When a dark slide is pulled from a film holder, the slot it leaves must close at once against sunlight. Your part pushes a felt strip, 1 mm thick, up into that slot.

It sits in a pocket 12.6 mm long and 88.0 mm wide. Measure x from the pocket's outer end wall towards the film, and heights from its floor. Rivets of 1.4 mm hold it down at x = 2.3, at 12 and 36 mm each side of the middle, under a clamping strip that covers x = 0.2 to 4.4. The slide's underside is at 1.9, and the felt facing on the far side of the slot is at 2.6. Slides enter from the outer end, often one corner first, and stay in for months. The pull must stay under 10 N with felt friction up to about 0.4 on both faces, and the edge seals need part of that. Two per holder, 40,000 a year.

Friction sets the force: 2 × 0.4 × 6 N = 4.8 N, which leaves room for the edge seals. So I want about 6 N in all.

A plain leaf would be pushed down everywhere when one corner of a slide arrives, so this is a comb of 25 fingers, stamped from 0.1 mm stainless 301 with the fingers along the rolling direction. The slots are 2 mm wide at 3.5 mm pitch, with round ends so cracks don't start there. The fingers point inward, and an entering slide rides up them.

Under the slide they stand at 7.5 degrees; they are formed 9 degrees steeper, which lifts the felt past the far facing once the slide is out. That is about 1.2 mm of deflection. A 1.5 mm finger, 7.2 mm long, gives 0.22 N at about 640 MPa, well within hard strip.

The flat root is 4.3 mm long with four 1.5 mm holes. At 87.6 mm wide, the spring clears the pocket by 0.2 mm a side.

CAD program (CadQuery, mm):

```python
"""Finger spring, drawn as it stands under a slide; as formed, the fingers rise 9 degrees more.

x = 0 is the root's end, 0.2 mm from the pocket's outer end wall; z = 0 is the pocket's floor.
"""

import math

import cadquery as cq

THICK = 13.2
FACE_Z = THICK / 2
PLAY = 0.2
SLIDE_SPAN = 89
TRAP_W = SLIDE_SPAN - 2 * PLAY
SPRING_T, SPRING_ROOT, SPRING_R, SPRING_W = 0.1, 4.3, 1, TRAP_W - 1
KEEPER_L = 4.2
SPRING_RISE = 7.5
FINGERS, FINGER_L, FINGER_PITCH, FINGER_GAP, FINGER_START = 25, 7.6, 3.5, 2, 0.5
SPRING_RIVET_D, SPRING_RIVET_X, SPRING_RIVET_YS = 1.4, KEEPER_L / 2, (-36, -12, 12, 36)
SPRING_HOLE = SPRING_RIVET_D + 0.1

# End of the bend on the underside of the strip
rise = math.radians(SPRING_RISE)
outer_r = SPRING_R + SPRING_T
bend_end = (SPRING_ROOT + outer_r * math.sin(rise), outer_r * (1 - math.cos(rise)))

# A folded strip, its bend along y
strip = (
    cq.Workplane("XZ")
    .lineTo(SPRING_ROOT, 0)
    .tangentArcPoint(bend_end, relative=False)
    .polarLine(FINGER_L, SPRING_RISE)
    .polarLine(SPRING_T, SPRING_RISE + 90)
    .polarLine(FINGER_L, SPRING_RISE + 180)
    .tangentArcPoint((SPRING_ROOT, SPRING_T), relative=False)
    .lineTo(0, SPRING_T)
    .close()
    .extrude(SPRING_W / 2, both=True)
)

# Gaps between the fingers
gaps = (
    cq.Workplane("XY", origin=(SPRING_ROOT + FINGER_START + FINGER_L, 0, 0))
    .rarray(1, FINGER_PITCH, 1, FINGERS - 1)
    .slot2D(2 * FINGER_L, FINGER_GAP)
    .extrude(FACE_Z)
)

# Rivet holes
rivet_holes = (
    cq.Workplane("XY")
    .pushPoints([(SPRING_RIVET_X, y) for y in SPRING_RIVET_YS])
    .circle(SPRING_HOLE / 2)
    .extrude(FACE_Z)
)

result = strip.cut(gaps).cut(rivet_holes)
```
